- The top and back of a silver robot's head, seen as combed hair.
- Coordinates from the neck joint's centre: −Y forward, Z up.
- Head plate inside: rear face at y −7, 120 wide, top at z 204, with M4 threads at x ±32, z 186.
- The face shell's edge, from the side: y −62.6, z 213.4; −40.6, 195.4; −24.6, 149.4; 7.4, 147.4; 11.7, 141.5, then straight down. At the forehead's middle it dips to z 204.4. Keep a thin, even gap.
- The nape joins at z 140 for good; its 12 mm tongue stands inside this part.
- The head under the hair is 154 wide and reaches y 101 at z 195.
- The head nods and turns quickly, and guests may touch it. It must come off for service, from behind.
- Needed: 6 a year.

Hair has to stand out from the face, so the outside lies about 5 beyond the head's own form low on the sides, 9 at z 234, and up to 14 over the forehead. The inside follows that form 3 further in. The wall is thus about 8 low on the sides, 12 at z 234 and up to 17 over the forehead, and grooves 4 wide and 2.5 deep can mark the strands without weakening it. A cross groove sets off a band over the forehead, and slanted ones mark the temples.

PA12 printing makes the grooves, the hairline and the inside posts in one piece. The nape is then bonded on and both are filled and painted as one. This piece has a plain edge at z 140, and the nape's tongue lies against its inside.

Two 12 mm posts run forward from the back of the head to the plate. Each ends in a floor 6 thick with a 4.5 hole, and an 8.5 bore leads to it from outside. An M4x12 screw and a long key therefore reach the plate from behind, with nothing to see from the front.

The part in CadQuery (millimetres):

```python
"""Skull cap."""

import math
import cadquery as cq

SIDES = {1: "left", -1: "right"}
FAR = 600


def block(x0, x1, y0, y1, z0, z1):
    return cq.Workplane(origin=(x0, y0, z0)).box(x1 - x0, y1 - y0, z1 - z0, centered=False)


def rods(d, seats, y, length):
    """Rods towards +y, one on each seat (x, z)."""
    return cq.Workplane("XZ", origin=(0, y, 0)).pushPoints(seats).circle(d / 2).extrude(-length)


def both_sides(half):
    """An outline from its half at positive u."""
    return [*half, *((-u, v) for u, v in reversed(half) if u)]


def section(z, half, front, back, n, mid, count):
    """A closed curve at height z. n: 2 is an ellipse, 3 full; mid: where it is widest."""
    points = []
    for k in range(count):
        turn = 2 * math.pi * k / count
        across, along = math.sin(turn), math.cos(turn)
        reach = (abs(across) ** n + abs(along) ** n) ** (-1 / n)
        x, y = half * reach * across, mid + (back - mid if along > 0 else mid - front) * reach * along
        points.append(cq.Vector(x, y, z))
    return cq.Wire.assembleEdges([cq.Edge.makeSpline(points, periodic=True, parameters=list(range(count + 1)))])


def even(rows, count):
    """Rows at even steps, on curves through the given ones that never overshoot them."""
    steps = [math.hypot(b[0] - a[0], max(abs(v - u) for u, v in zip(a[1:4], b[1:4]))) for a, b in zip(rows, rows[1:])]
    rates = [[(v - u) / h for u, v in zip(a, b)] for a, b, h in zip(rows, rows[1:], steps)]
    slopes = [rates[0], *([2 * p * q / (p + q) if p * q > 0 else 0 for p, q in zip(a, b)] for a, b in zip(rates, rates[1:])), rates[-1]]
    run, out = [sum(steps[:k]) for k in range(len(steps) + 1)], []
    for i in range(count):
        s = i * run[-1] / (count - 1)
        k = min(sum(r <= s for r in run) - 1, len(steps) - 1)
        t, h = (s - run[k]) / steps[k], steps[k]
        out.append([(1 + 2 * t) * (1 - t) ** 2 * a + t * (1 - t) ** 2 * h * p + t * t * (3 - 2 * t) * b + t * t * (t - 1) * h * q for a, b, p, q in zip(rows[k], rows[k + 1], slopes[k], slopes[k + 1])])
    return out


def inset(rows, wall):
    """The rows of the surface that lies a wall further in."""
    out = []
    for k, (z, half, front, back, *rest) in enumerate(rows):
        a, b = rows[max(k - 1, 0)], rows[min(k + 1, len(rows) - 1)]
        leans = [math.atan2(sign * (b[i] - a[i]), b[0] - a[0]) for i, sign in ((1, 1), (2, -1), (3, 1))]
        rise = wall * math.sin(sum(leans) / 3)
        side, fore, aft = ((wall - rise * math.sin(lean)) / math.cos(lean) for lean in leans)
        out.append((z + rise, half - side, front + fore, back - aft, *rest))
    return out


def body(rows, wall=0, levels=12, count=20):
    """A smooth solid through rising rows (z, half width, front, back, n, mid), or what lies a wall inside it."""
    rows = even(rows, levels)
    wires = [section(*r, count) for r in (inset(rows, wall) if wall else rows)]
    return cq.Workplane(obj=cq.Solid.makeLoft(wires))


WALL = 3
SEAM = 0.3
POST_D, POST_FLOOR = 12, 6  # posts for M4 screws
NAPE_SEAM = 140
HEAD_SHELL = ((-22, 50, -50, 50, 2, 0), (0, 55, -55, 55, 2, 0), (26, 55, -58, 57, 2.1, 0), (38, 55, -78, 57, 2, 0), (54, 56, -90, 58, 1.9, 0), (85, 62, -93, 62, 2.1, -4), (120, 70, -93, 78, 2.4, -6), (155, 76, -92, 95, 2.5, -4), (195, 77, -95, 101, 2.5, 0), (235, 71, -88, 93, 2.4, 0), (265, 52, -64, 70, 2.2, 0), (282, 24, -30, 36, 2, 0), (285, 9, -11, 14, 2, 0))
HEAD_LEVELS, HEAD_PARTING, NECK_FOOT = 24, 12, -16
HAIR = ((92, 60, -60, 68, 2.2, 0), (125, 75, -80, 90, 2.4, 0), (160, 81, -95, 102, 2.5, 0), (200, 82, -102, 107, 2.6, 0), (234, 80, -102, 100, 2.6, 0), (250, 72, -88, 90, 2.4, 0), (272, 54, -64, 72, 2.2, 0), (288, 25, -30, 37, 2, 0), (291, 9, -11, 14, 2, 0))
HAIRLINE = ((-140, 214), (-62, 214), (-40, 196), (-24, 150), (8, 148), (40, 104), (140, 100))
FORELOCK = ((0, 205), (22, 215), (22, 230))
HAIR_GROOVES, HAIR_BAND_Z, GROOVE_W, GROOVE_D = (-54, -33, -11, 11, 33, 54), 234, 4, 2.5
TEMPLE_X, TEMPLE_GROOVES = 66, ((-22, 220), (-10, 198), (0, 176))  # strands on each side of the head: y, z where they begin
TEMPLE_GROOVE_L, TEMPLE_SLANT, BAND_GROOVES = 70, -20, (-54, -33, 33, 54)
SKULL_POSTS = ((-32, 186), (32, 186))
CARRIER_Y, CARRIER_T = -12, 5  # the head plate's front face


def hair_region():
    above = cq.Workplane("YZ").polyline([*HAIRLINE, (HAIRLINE[-1][0], FAR), (HAIRLINE[0][0], FAR)]).close().extrude(FAR / 2, both=True)
    forelock = cq.Workplane("XZ").workplane(offset=70).polyline(both_sides(FORELOCK)).close().extrude(60)
    return above.union(forelock)


def hair_grooves():
    grooves = cq.Workplane()
    for x in HAIR_GROOVES:
        x0, x1 = x - GROOVE_W / 2, x + GROOVE_W / 2
        grooves.add(block(x0, x1, -FAR, FAR, 236, FAR).union(block(x0, x1, 20, FAR, 130, 240)))
    grooves.add(block(-FAR, FAR, -FAR, 0, HAIR_BAND_Z - GROOVE_W / 2, HAIR_BAND_Z + GROOVE_W / 2 + 0.5))
    for x in BAND_GROOVES:
        grooves.add(block(x - GROOVE_W / 4, x + GROOVE_W / 4, -FAR, -40, 200, HAIR_BAND_Z - GROOVE_W))
    for s in SIDES:
        strand = block(*sorted((s * TEMPLE_X, s * FAR)), 0, TEMPLE_GROOVE_L, 0, GROOVE_W).rotate((0, 0, 0), (1, 0, 0), TEMPLE_SLANT)
        for y, z in TEMPLE_GROOVES:
            grooves.add(strand.translate((0, y, z)))
    return grooves


def skull_shell():
    seat = CARRIER_Y + CARRIER_T
    head = body(HEAD_SHELL, levels=HEAD_LEVELS).intersect(block(-FAR, FAR, HEAD_PARTING + SEAM, FAR, NECK_FOOT, 152))
    room = body(HEAD_SHELL, WALL, levels=HEAD_LEVELS).cut(rods(POST_D, SKULL_POSTS, seat, FAR))
    return (
        body(HAIR, levels=16)
        .cut(hair_grooves())
        .union(body(HAIR, GROOVE_D, levels=16))
        .intersect(hair_region())
        .union(head)
        .cut(room)
        .cut(rods(4.5, SKULL_POSTS, seat - 1, POST_FLOOR + 2))
        .cut(rods(8.5, SKULL_POSTS, seat + POST_FLOOR, FAR))
    )


result = skull_shell().intersect(block(-FAR, FAR, -FAR, FAR, NAPE_SEAM, FAR))
```
